Each rear arm of a folding drone is a beam with a wire channel, open below. This cover closes the channel over three motor wires of 0.8 mm. Datum: x runs along the beam's underside, which rises by 3 degrees toward the body, and is negative that way; x = 0 lies 0.8 outboard of the plumb line through the middle of the motor's seat; y = 0 in the middle of the beam; z = 0 at its underside, up positive. All in mm.

- The underside is 10 wide. The channel is 7.3 wide at its mouth, and its forward wall leans inward by nearly 10 degrees as it rises.
- Channel to be closed: at least x = -38 to -12.
- Keep clear: a hinge clip is fitted from below at x < -41.2, and a foot begins at x = -9.4.
- Only the wires and handling load it. It must come off if a wire is replaced.
- 1,000,000 a year, two to each aircraft.

The cover carries nothing, so it is a plain plate in PC-ABS, 29.2 x 10 mm and 1.1 mm thick. It runs from x = -39.5 to -10.3. That closes the stretch asked for and stops 1.7 mm short of the clip's slot and 0.9 mm short of the foot. Past the plate's inner end, the pocket where the wires turn into the hinge stays open below for about 4 mm.

Two ribs, 1 mm high and 21.7 mm long, enter the channel and stop the plate from shifting sideways. They stand about 0.2 mm off the channel's walls at the mouth. The forward wall's lean uses up most of that at the rib's tip, so taller ribs there would jam.

The outer edges slope by 10 degrees, which softens them in the hand and frees the part from the mould. Everything is drawn from one parting face, where the plate meets the arm. Double-sided tape on that face holds it and lets go for repair.

CAD program (CadQuery, mm):

```python
"""Rear wire cover."""

import cadquery as cq

REAR_HALF = 5
REAR_COVER = (-39.5, -10.3)
COVER = 1.1

BEAM_WALL = 1.3


def wire_cover(span, half):
    plate = (
        cq.Sketch()
        .push([((span[0] + span[1]) / 2, 0)])
        .rect(span[1] - span[0], 2 * half)
        .reset()
        .vertices()
        .fillet(0.4)
    )
    cover = cq.Workplane("XY").placeSketch(plate).extrude(-COVER, taper=10)

    x0, x1 = span[0] + 4.5, span[1] - 3
    y0, y1 = half - 2.7, half - BEAM_WALL - 0.25
    x, y = (x0 + x1) / 2, (y0 + y1) / 2
    ribs = (
        cq.Workplane("XY")
        .pushPoints([(x, y), (x, -y)])
        .rect(x1 - x0, y1 - y0)
        .extrude(1, taper=3)
    )
    return cover.union(ribs)


result = wire_cover(REAR_COVER, REAR_HALF)
```
